Doors are located on a boring machine by a flap that swings at the end of this part, which slides along a fence and clamps where it is set. The fence's top is 30 mm wide, with a T-slot 8.5 mm wide between lips 2.5 mm thick. An M8 T-slot bolt with an 8.1 mm square neck rises 29.5 mm above that top and takes a 32 mm hand knob. With the fence's top and the slot's centre as datum, the flap's M6 pivot screw lies along the fence 11 mm up, and an 18 mm flange bears on the part's end round it. A door knocks the flap with 100 N along the fence. Both stops of a machine use the same part, which makes 2,000 a year.

The section is the same from end to end, so I extrude it in 6063-T6 and saw it to 40 mm. It is 24 mm wide and 21 mm high, which supports the whole 18 mm flange and leaves 8.5 mm of bolt for the knob. A tongue 8.2 mm wide and 2 mm deep runs in the slot and keeps the block straight without touching the bolt's head.

To resist 100 N at a friction of 0.2, with two faces gripping, the knob must clamp with 250 N, which a hand gives easily.

The bolt passes 27 mm from the flap's end. The M6 hole is drilled 19.4 mm deep, so more than 3 mm of metal remains between the two. The bolt's hole is broached to an 8.3 mm square, so the neck can't turn while the knob is tightened.

Holes are drilled in a jig, then the block is tumbled and anodised.

The model, in CadQuery:

```python
"""Stop slider. Y points up from the fence's top, x = 0 is the slot's centre, and the block runs along the fence from the flap's end at z = 0 to -Z."""

import cadquery as cq

T_OPEN = 8.5
SLIDER_L, SLIDER_W, SLIDER_H, SLIDER_BOLT, SLIDER_TAP, FLAP_PIVOT = 40, 24, 21, 27, 14.5, 11
SLIDER_SQUARE = 8.3  # keys the T-bolt's neck


def turned(*points):
    """A body of revolution about Z through (radius, z) corners."""
    return cq.Workplane("XZ").polyline(points).close().revolve(360, (0, 0, 0), (0, 1, 0))


def tapped(d, core, depth, drill_depth):
    """The room of a blind thread below z = 0."""
    return turned((0, 0), (d / 2, 0), (d / 2, -depth), (core / 2, -depth), (core / 2, -drill_depth), (0, -drill_depth - 0.18 * core))


body = (
    cq.Workplane("XY", origin=(0, 0, -SLIDER_L))
    .box(SLIDER_W, SLIDER_H, SLIDER_L, centered=(True, False, False))
    .edges("|Z and >Y")
    .fillet(4)
)

# the tongue that runs in the fence's slot
tongue = (
    cq.Workplane("XY", origin=(0, 0, -SLIDER_L))
    .box(T_OPEN - 0.3, 4, SLIDER_L, centered=(True, True, False))
    .edges("|Z")
    .fillet(0.5)
)

bolt = cq.Workplane("XZ", origin=(0, 0, -SLIDER_BOLT))
bolt_hole = bolt.circle(T_OPEN / 2).extrude(1.5 * SLIDER_H, both=True)
bolt_square = bolt.rect(SLIDER_SQUARE, SLIDER_SQUARE).extrude(1.5 * SLIDER_H, both=True)

result = (
    body.union(tongue)
    .cut(tapped(6, 5, SLIDER_TAP, SLIDER_TAP + 4).translate((0, FLAP_PIVOT, 0)))
    .cut(bolt_hole)
    .cut(bolt_square)
)
```
